- Closes one end of one half of a sheet guard round a turning coupling, under a rail cart.
- Datum: the free edge of the guard half's floor, on its upper face.
- The guard half is 3 mm sheet. Its floor runs from the datum to an upright wall whose outside is at 98 mm; the bend between them has a 6 mm outside radius.
- The wall is straight up to 272 mm, then bends outward to an ear under the bogie's plate, which is 278 mm up.
- A shaft of 70 mm diameter passes out of the guard. Its axis is 2 mm beyond the free edge and 92 mm up.
- The other half meets this one across a 4 mm gap, and each half comes off sideways.
- No load but knocks and falling scale.
- 480 a year.

The guard halves come off sideways, so the end must split at the shaft too. Each plate therefore has an open bite instead of a full hole: part of a 78 mm circle about the shaft's axis. That leaves 4 mm round the 70 mm shaft, enough to turn freely and too little for a finger.

The plate is 3 mm S235, the same as the guard, so the two weld together without burning through. It is laser-cut, 98 mm wide and 275 mm high, and butts against the guard's end.

Its lower edge lies flush with the underside of the floor, at -3 mm. The outer corners have a 6 mm radius, which at the bottom follows the bend. The top stops at 272 mm, where the wall starts to turn outward, and leaves 6 mm under the bogie.

The part in CadQuery (millimetres):

```python
"""Guard end."""

import cadquery as cq

BEAM_LOW = 530
FLANGE_T = 20
SEAT_PLATE_T = 30
SEAT_DEPTH = 3
BOLSTER_LOW = BEAM_LOW
RING_H = 70
RING_LOW = BOLSTER_LOW + SEAT_DEPTH - RING_H
BOGIE_TOP = RING_LOW + SEAT_DEPTH
BOGIE_WEB_H = 80
BOGIE_WEB_TOP = BOGIE_TOP - SEAT_PLATE_T
BOGIE_WEB_LOW = BOGIE_WEB_TOP - BOGIE_WEB_H
BOGIE_LOW = BOGIE_WEB_LOW - FLANGE_T
WHEEL_D = 300
AXLE_Z = WHEEL_D / 2
COLLAR_D = 70
GUARD_W = 98
GUARD_H = 281
GUARD_T = 3
GUARD_GAP = 2
GUARD_Z = BOGIE_LOW - GUARD_H + GUARD_T

collar = (
    cq.Workplane("XY")
    .center(-GUARD_GAP, AXLE_Z - GUARD_Z)
    .circle((COLLAR_D + 8) / 2)
    .extrude(GUARD_T, both=True)
)

plate = (
    cq.Workplane("XY")
    .moveTo(0, -GUARD_T)
    .lineTo(GUARD_W, -GUARD_T)
    .lineTo(GUARD_W, GUARD_H - 3 * GUARD_T)
    .lineTo(0, GUARD_H - 3 * GUARD_T)
    .close()
    .extrude(GUARD_T / 2, both=True)
    .edges("|Z and >X")
    .fillet(2 * GUARD_T)
    .cut(collar)
)

result = plate
```
